This is the tray under the four fold-in walls of an 800 x 600 mm crate. Datum: tray centre at ground level, x lengthwise.

- End walls hinge at x ±389, z 29 (lugs at y ±70, ±147, ±240); side walls at y ±283, z 45 (lugs at x 0, ±55, ±114, ±229, ±345).
- Lugs are 18 wide. Pins 7 (end) or 8 (side) across stand out 6 each side, with a flat 1 mm from the axis, facing down when upright.
- Walls go in lying flat, and must stay in.
- Upright, they land at z 35 (end) and z 64 (side, 1,000 N each). Flat, they reach z 62.
- Upright walls leave free x 383-390, y 261-290 up to z 72 at each corner, and 6 mm slots at x ±179 and ±279 up to z 68.5.
- An identical tray stacks on upright walls (opening 760 x 559, with notches in the end walls to x ±384.5, from y ±264 out to the corners and from z 219.7 up) or flat ones, without sliding.
- Contents: 70 kg, lifted by the walls. Yearly need: 50,000.

The tray must be stiff, light and full of small hinge details, so it is one PP injection moulding.

- **Floor:** a 2.5 mm skin on diagonal ribs 17.5 deep, which resist twist as well as bending.
- **Rims:** 35 high at the ends and 64 along the sides, cored out from below to keep the sections thin.
- **Sockets:** a slot 4.8 or 5.3 mm wide admits the D-shaped pin of a flat wall. Once the wall turns up, the pin lies under a solid roof, which carries the lift.
- **Fingers:** sixteen spring fingers with 0.7 mm barbs keep flat walls in, and carry none of the lift.
- **Stacking:** the foot, 755 x 554 and 10 high, leaves 2.5 mm a side in the upright walls. Over flat walls, posts to z 70 and fins to z 68 rise 8 and 6 mm past the next foot's underside. They stand in the room that the upright walls leave.

CAD program (CadQuery, mm):

```python
"""Base."""

from math import radians, sqrt, tan
import cadquery as cq

HALF_L = 400
HALF_W = 300
INNER_X, INNER_Y = 380, 277  # inner faces of the upright walls
CORNER_R, EDGE_R, HOLE_R = 15, 1.2, 3.5
TIP_Y = 291.5  # at the corners the outer skin of the tray's end rims stops here, in a blunt edge
SKIN, RIB, THIN, FRAME = 2.5, 2.2, 1.7, 3  # a rib is measured at its tip
DRAFT, PLAY = 0.6, 0.3
SLOPE = tan(radians(DRAFT))
PAST = -5  # halves and quarters are drawn past the middle, then split there and mirrored
FOOT, FLOOR, LOW_RIM, TALL_RIM = 10, 20, 35, 64  # heights
FOOT_X, FOOT_Y, FOOT_R = 377.5, 277, 4  # stacking foot, with 2.5 of play a side in the erected box below
FOOT_LEAD = 1
CELLS = 11, 8  # steps of the floor's diagonal ribs from the middle to the foot's edge
PITCH_X, PITCH_Y = (FOOT_X - RIB / 2) / CELLS[0], (FOOT_Y - RIB / 2) / CELLS[1]
POST_X, POST_Y, POST_Z = 384, (267, 286), 70  # corner posts hold a box that stands on this one, folded, lengthwise
FIN_X, FIN_Y, FIN_Z, FIN_T = (179, 279), (279, 286), 68, 3  # and fins on the tall rims hold it across
EAR_X, EAR_Y = POST_X - 2, (269, 271.5)  # ribs at the foot's ends, which meet the posts
RIM_R, TALL_R, FLOOR_R = 6, 5, 2
RIDGE_X, BLOCK_X, CHEEK_X, CHEEK_FOOT = 390.5, 396, 388, 31
NOTCH_X, NOTCH_SLOPE, NOTCH_Z, NOTCH_R = (122, 219), 8, 24, 5
CELL_X, FIELD_X, FIELD_Z, FIELD_D = 365.5, 311, (13, 57), 1.1
SHORT_D = 19
SHORT_AXIS, LONG_AXIS = 9, 6  # from a wall's inner face to its axis
SHORT_X, SHORT_Z = INNER_X + SHORT_AXIS, FLOOR + SHORT_AXIS
LONG_Y, LONG_Z = INNER_Y + LONG_AXIS, FLOOR + SHORT_D + LONG_AXIS
SHORT_LUGS, SHORT_LUG_R, SHORT_PIN_R = (70, 147, 240), 4, 3.5
LONG_LUGS, LONG_LUG_R, LONG_PIN_R = (0, 55, 114, 229, 345), 6, 4
LUG = 9
SOCKET = 18
FLAT, FIT, ROOF = 1, 0.15, 2  # a D-shaped pin drops in while its wall lies flat, and turns under a solid roof; flat to axis, play, roof's tip
END_PLAY, SCATTER = 0.4, 0.003  # a lug's end play grows with its distance from the middle, as shrinkage scatters
SHORT_SNAPS, LONG_SNAPS = SHORT_LUGS[1:2], LONG_LUGS[2:]  # at these lugs a spring finger keeps the flat wall in
FINGER, SLIT, FINGER_ROOT = 4.5, 2, TALL_RIM - FRAME - LONG_Z  # half width, slit beside it, and the long one's root over the axis
BARB, BARB_Z = 0.7, (0.2, 0.8, 3.5)  # reach over the lug, and heights of its ledge, land and lead-in


def wedge(first, start, second, end):
    """A solid from one rectangle (x0, x1, y0, y1) at height start to another at height end."""
    (z0, (x0, x1, y0, y1)), (z1, (a0, a1, b0, b1)) = sorted(((start, first), (end, second)))
    return cq.Workplane(cq.Plane((x0, y0, z0), (0, 1, 0), (1, 0, 0))).wedge(
        y1 - y0, z1 - z0, x1 - x0, b0 - y0, a0 - x0, b1 - y0, a1 - x0, centered=False
    )


def inset(rect, by):
    x0, x1, y0, y1 = rect
    return x0 + by, x1 - by, y0 + by, y1 - by


def drafted(rects, start, end):
    """Rectangles extruded from height start to height end, narrowing by the draft."""
    solids = cq.Workplane()
    for rect in rects:
        solids.add(wedge(rect, start, inset(rect, abs(end - start) * SLOPE), end))
    return solids


def cells(xs, ys):
    """The rectangles between ribs whose middles lie at xs and ys."""
    return [inset((*across, *up), RIB / 2) for across in zip(xs, xs[1:]) for up in zip(ys, ys[1:])]


def pockets(rects, start, end, radius):
    """Drafted pockets, from start up to end, whose inside corners are all rounded."""
    solids = cq.Workplane()
    for rect in rects:
        solids.add(drafted([rect], start, end).edges("not <Z").fillet(radius))
    return solids


def bays(lugs, end):
    """The stretches of a rim between its socket housings."""
    edges = [PAST, *(at + side * (SOCKET + SKIN) for at in lugs for side in (-1, 1)), end]
    return [(a, b) for a, b in zip(edges[::2], edges[1::2]) if b > a + SKIN]


def rim(rect, top, radius, outward):
    """A drafted rim of the base, whose inner top edge is rounded so that a wall can swing over it."""
    return drafted([rect], FOOT, top).faces(">Z").edges("<" + outward).fillet(radius)


def rounded(rect, start, end, radius):
    """A drafted rectangle with round corners."""
    return drafted([rect], start, end).edges("not(<Z or >Z)").fillet(radius)


def placed(part, place):
    """All solids of a part, moved to a place."""
    return part.newObject([solid.moved(place) for solid in part.vals()])


def end_play(at):
    return END_PLAY + SCATTER * at


def roof_height(pin):
    """Of the roof's tip over the axis."""
    return sqrt((pin + FIT) ** 2 - (FLAT + FIT) ** 2)


def make_seats(radius, pin):
    """A socket's two pin seats: a slot from above, a round roof on its outer side."""
    low, top = -radius - 2 * SKIN, TALL_RIM + PLAY - LONG_Z
    bore, mouth, tip = pin + FIT, FLAT + FIT, roof_height(pin)
    seat = (
        cq.Workplane("YZ", origin=(LUG, 0, 0))
        .polyline([
            (mouth, tip), (mouth, tip + ROOF), (bore, tip + ROOF + bore - mouth), (bore + top * SLOPE, top),
            (-bore - top * SLOPE, top), (-bore, tip), (-bore + (low - tip) * SLOPE, low), (bore - low * SLOPE, low), (bore, 0),
        ])
        .radiusArc((mouth, tip), -bore)
        .close()
        .extrude(SOCKET - LUG)
    )
    span = (LUG + 0.2, SOCKET - 0.6, -SOCKET, SOCKET)
    lower, upper = [wedge(span, tip, inset(span, -abs(end - tip) * SLOPE), end) for end in (low, top)]
    return seat.intersect(lower.union(upper)).mirror("YZ", union=True)


def make_socket(radius, pin, at, snap):
    """The room for a lug and its pins, less the finger's barb if it has one; the axis is X, and +Y is outward."""
    top, side, back = TALL_RIM + PLAY - LONG_Z, LUG + end_play(at), radius + PLAY
    barb = (-FINGER - 1, FINGER + 1, radius - BARB, back + 1)
    room = drafted([inset((-side, side, -RIM_R - 2, back), -top * SLOPE)], top, -radius - FIT)
    room = room.union(make_seats(radius, pin))
    if snap:
        ledge, land, lead = BARB_Z
        room = room.cut(wedge(barb, ledge - 1, barb, land))
        room = room.cut(wedge(barb, land, (*barb[:2], back + 0.1, back + 1), lead))
    return room


def finger_cuts(radius, hanging):
    """Two slits and an opening under the barb free a finger in a socket's back wall; it hangs from the rim's top, or stands."""
    low, front, behind = -12, radius - BARB - 0.5, radius + SKIN + 1
    slits = [(*sorted((side * FINGER, side * (FINGER + SLIT))), front, behind) for side in (-1, 1)]
    opening = (-FINGER - 1, FINGER + 1, front + 0.1, behind - 0.1 if hanging else radius + PLAY + 0.3)
    return drafted(slits, low, FINGER_ROOT if hanging else BARB_Z[2] + 1).add(drafted([opening], low, BARB_Z[0]))


def make_notch():
    """The notch in the lower edge of a long side."""
    (x0, x1), y0, y1 = NOTCH_X, HALF_W - 4, HALF_W + 2
    notch = wedge((x0, x1, y0, y1), FOOT, inset((x0 + NOTCH_SLOPE, x1 - NOTCH_SLOPE, y0, y1), PLAY), NOTCH_Z)
    return notch.faces(">Z").edges("|Y").fillet(NOTCH_R)


LONG_SOCKETS = {x: cq.Location((x, LONG_Y, LONG_Z)) for x in LONG_LUGS}
SHORT_SOCKETS = {y: cq.Location((SHORT_X, y, SHORT_Z), (0, 0, 1), -90) for y in SHORT_LUGS}
HINGES = [(LONG_SOCKETS, LONG_SNAPS, LONG_LUG_R, LONG_PIN_R, True), (SHORT_SOCKETS, SHORT_SNAPS, SHORT_LUG_R, SHORT_PIN_R, False)]


def make_grid():
    """A quarter of the pockets between the floor's diagonal ribs."""
    pocket = (
        cq.Workplane()
        .polyline([(PITCH_X, 0), (0, PITCH_Y), (-PITCH_X, 0), (0, -PITCH_Y)])
        .close()
        .offset2D(-RIB / 2)
        .extrude(FLOOR - SKIN, taper=DRAFT)
        .val()
    )
    points = [(i * PITCH_X, j * PITCH_Y) for i in range(CELLS[0] + 1) for j in range(CELLS[1] + 1) if (i + j) % 2]
    grid = cq.Workplane().pushPoints(points).eachpoint(lambda place: pocket.moved(place))
    return rounded(inset((-FOOT_X, FOOT_X, -FOOT_Y, FOOT_Y), RIB), 0, FLOOR, FOOT_R - RIB).intersect(grid)


cheek_r, over_x, over_y = TALL_RIM - LONG_Z, HALF_L - PAST, HALF_W - PAST
cheek_y, low_x, tall_y = LONG_Y - cheek_r, SHORT_X - (LOW_RIM - SHORT_Z) + 0.1, INNER_Y - 0.5
middle, *gaps, corner = bays(SHORT_LUGS, tall_y)
long_spans, short_spans = ([(at - SOCKET, at + SOCKET) for at in lugs] for lugs in (LONG_LUGS, SHORT_LUGS))
in_x, in_y = low_x + SKIN, tall_y + SKIN  # the hollows of the rims lie between these
out_x, out_y = HALF_L - SKIN - PLAY, HALF_W - SKIN - PLAY  # and these
seat_x, seat_y = SHORT_X - SHORT_PIN_R - 0.6, LONG_Y - LONG_PIN_R - 0.7  # under the sockets they begin here
backs = (out_x, BLOCK_X - SKIN, BLOCK_X - SKIN)  # of the three sockets in the low rim
pin_spans = [sorted((at + side * (LUG + end_play(at) + SKIN), at + side * SOCKET)) for at in LONG_LUGS for side in (-1, 1)]
outline = (
    cq.Workplane("XY", origin=(0, 0, FOOT))
    .placeSketch(cq.Sketch().rect(2 * HALF_L, 2 * HALF_W).vertices().fillet(CORNER_R))
    .extrude(TALL_RIM + PLAY - FOOT, taper=DRAFT)
    .faces(">Z")
    .edges()
    .fillet(EDGE_R)
)

# A quarter of the tray: floor, tall rim, low rim, corner cheek and foot
base = drafted([(PAST, over_x, PAST, over_y)], FOOT, FLOOR)
base = base.union(rim((PAST, over_x, tall_y, over_y), TALL_RIM, TALL_R, "Y"))
base = base.edges(cq.selectors.NearestToPointSelector((HALF_L / 2, tall_y, FLOOR))).fillet(FLOOR_R)
base = base.union(rim((low_x, over_x, PAST, HALF_W), LOW_RIM, RIM_R, "X"))
base = base.union(rim((CHEEK_X, over_x, cheek_y, HALF_W + 1), TALL_RIM, cheek_r, "Y"))
base = base.union(  # the rim's top rises with the draft of the wall, which so bears on its whole width
    cq.Workplane("YZ")
    .polyline([(LONG_Y + 1, TALL_RIM), (HALF_W, TALL_RIM), (HALF_W, TALL_RIM + (HALF_W - LONG_Y - 1) * SLOPE)])
    .close()
    .extrude(HALF_L)
)
base = base.intersect(outline)
base = base.union(rounded((-FOOT_X, FOOT_X, -FOOT_Y, FOOT_Y), FOOT, 0, FOOT_R).faces("<Z").edges().chamfer(FOOT_LEAD))

# Post and fins, between which the foot of the next box stands when this one is folded
base = base.union(drafted([(POST_X - 0.5, CHEEK_X + 1, *POST_Y)], FLOOR, POST_Z))
base = base.union(drafted([(x - FIN_T / 2, x + FIN_T / 2, *FIN_Y) for x in FIN_X], TALL_RIM - FRAME, FIN_Z))

# The low rim steps back to a ledge, which makes room for the flanges of the folded long walls
last = short_spans[-1][1]
ledge = [(RIDGE_X, over_x, *gap) for gap in gaps] + [(BLOCK_X, over_x, gaps[0][0] + 1, last)]
base = base.cut(drafted(ledge, LOW_RIM, FLOOR).add(drafted([(BLOCK_X, over_x, last - 1, cheek_y)], LOW_RIM, CHEEK_FOOT)))

# Rib grid under the floor; rims and cheek are cored out from below
base = base.cut(make_grid())
for rects, top in (
    ([(*bay, in_y, out_y) for bay in bays(LONG_LUGS, CELL_X)], TALL_RIM - FRAME),
    ([(*span, seat_y, out_y) for span in long_spans], LONG_Z - LONG_LUG_R - FIT - SKIN),
    ([(*span, LONG_Y + LONG_LUG_R + SKIN - 0.2, out_y) for span in long_spans], TALL_RIM - FRAME),
    ([(*span, LONG_Y + LONG_PIN_R + SKIN, out_y) for span in pin_spans], TALL_RIM - FRAME),
    ([(FOOT_X + 1, out_x, *span) for span in (middle, *gaps, corner, *short_spans)], FLOOR - SKIN),
    ([(seat_x, back, *span) for back, span in zip(backs, short_spans)], SHORT_Z - SHORT_LUG_R - FIT - SKIN),
    ([(SHORT_X + SHORT_PIN_R + SKIN, out_x, *short_spans[0])], LOW_RIM - FRAME),
    ([(in_x, RIDGE_X - 2.2, *gap) for gap in gaps] + [(in_x, out_x, *middle), (in_x, BLOCK_X - SKIN, *corner)], LOW_RIM - 3.5),
    ([(in_x, out_x, *corner)], CHEEK_FOOT - SKIN),
):
    base = base.cut(drafted(rects, FOOT, top))
cheek = rim((POST_X + SKIN, out_x, cheek_y + SKIN, over_y), TALL_RIM - SKIN, cheek_r - SKIN, "Y")
for rect in ((CHEEK_X + SKIN, over_x, *corner), (POST_X, CHEEK_X + FRAME + 1, POST_Y[0] + SKIN, tall_y)):
    base = base.cut(cheek.intersect(drafted([rect], FOOT, TALL_RIM)))
base = base.union(drafted([(FOOT_X - 2, EAR_X, *EAR_Y)], FLOOR - 1, 0))

# Hinge sockets; the second on the low rim is open to the outside, round its finger
for sockets, snaps, radius, pin, hanging in HINGES:
    for at, place in sockets.items():
        base = base.cut(placed(make_socket(radius, pin, at, at in snaps), place))
        if at in snaps:
            base = base.cut(placed(finger_cuts(radius, hanging), place))
beside = [(*sorted((side * (FINGER + 1), side * (LUG + END_PLAY))), 0, SOCKET) for side in (-1, 1)]
opening = drafted(beside, RIM_R, -SHORT_LUG_R - FIT).add(drafted([(-LUG, LUG, 0, SOCKET)], RIM_R, BARB_Z[2]))
base = base.cut(placed(opening, SHORT_SOCKETS[SHORT_SNAPS[0]]))

# Long side: notch, sunk name field and two corner cells
base = base.cut(make_notch())
base = base.cut(
    cq.Workplane()
    .box(CELL_X + 5 - FIELD_X, FIELD_D, FIELD_Z[1] - FIELD_Z[0], centered=False)
    .edges("|Y")
    .fillet(HOLE_R)
    .translate((FIELD_X, HALF_W - FIELD_D, FIELD_Z[0]))
)
pair = cells([CELL_X - RIB / 2, out_x + RIB / 2], [FOOT + THIN, (FOOT + TALL_RIM) / 2, TALL_RIM - 2])
tips = [(out_x - 2, over_x, *cell[2:]) for cell in pair]
cuts = pockets(pair, -HALF_W, -INNER_Y - SKIN, EDGE_R).add(drafted(tips, -HALF_W, -TIP_Y))
base = base.cut(cuts.rotate((0, 0, 0), (1, 0, 0), 90))

quarter = cq.Workplane().box(over_x, over_y, 3 * POST_Z, centered=(False, False, True))
result = base.intersect(quarter).mirror("YZ", union=True).mirror("XZ", union=True)
```
